- When a robot is lowered onto its parking stand by hand, this part guides the pelvis into place.
- Datum: top face of the stand's saddle plate, which has an M3 thread on the axis.
- Pelvis: a plate 5 mm thick with a 28 mm round hole. It comes to rest on the saddle plate, centred within 0.5 mm.
- The person may be up to 9 mm off to any side.
- Above the hole there is free room up to 25 mm over the datum.
- Load: up to 245 N, if the pelvis lands on the part's flank. It must slide down, not stick, and the pelvis plate must not be scratched.
- Indoor use; five a year.

A cone on a short cylinder does both jobs: it catches, then centres.

The cylinder is 27.4 mm across and 5 mm high, as deep as the pelvis plate. In the 28 mm hole that leaves 0.3 mm all round. The M3 screw has (3.4 − 3) / 2 = 0.2 mm of play in its own hole, so the pelvis can sit 0.5 mm off: all that is allowed, with nothing left for the print's error. Before the cone is made, the screw's hole must go from 3.4 to 3.1 mm, drilled to size after printing; that makes it 0.35 mm. Above it the cone narrows to 9 mm at a height of 20 mm. The hole's edge passes the tip from (28 − 9) / 2 = 9.5 mm aside, and 5 mm of room stays free above.

The flank falls 15 mm over 9.2 mm, which is 58 degrees from level. That is far too steep for metal to stick on nylon. PA12 is also softer than the plate, so it won't scratch it. I print it, since five a year need no tool.

One M3 screw holds it down. A 6.2 mm bore from the tip lets the head sink to 5 mm above the foot, where it clamps solid nylon.

CAD program (build123d, mm):

```python
"""Saddle cone. Leads the pelvis onto the saddle from 9 aside"""

import math
from build123d import *

CLEAR = {2: 2.4, 3: 3.4, 4: 4.5, 5: 5.5}
CHEEK = 5
CONE_SEAT, CONE_TIP, CONE_H, CONE_GRIP = 28, 9, 20, 5


def outline(corners, plane=Plane.XY):
    """A face from corners (u, v, radius)."""
    edges, ends = [], []
    for before, (u, v, r), after in zip(corners[-1:] + corners[:-1], corners, corners[1:] + corners[:1]):
        here = Vector(u, v)
        a, b = (Vector(*before[:2]) - here).normalized(), (Vector(*after[:2]) - here).normalized()
        half = math.acos(max(-1, a.dot(b))) / 2
        start, end = here + a * (r / math.tan(half)), here + b * (r / math.tan(half))
        ends.append((start, end))
        if r:
            edges.append(Edge.make_three_point_arc(start, here + (a + b).normalized() * (r / math.sin(half) - r), end))
    edges += [Edge.make_line(p[1], q[0]) for p, q in zip(ends, ends[1:] + ends[:1]) if (p[1] - q[0]).length > 1e-6]
    face = Face(Wire(edges))
    return (face if face.normal_at().Z > 0 else -face).moved(plane.location)


def turned(profile):
    """The half section of a turned piece, from (diameter, z)."""
    return outline([(d / 2, z, 0) for d, z in profile], Plane.XZ)


with BuildPart() as cone:
    foot = CONE_SEAT - 0.6
    revolve(turned([(CLEAR[3], 0), (foot, 0), (foot, CHEEK), (CONE_TIP, CONE_H), (6.2, CONE_H), (6.2, CONE_GRIP), (CLEAR[3], CONE_GRIP)]), Axis.Z)

result = cone.part
```
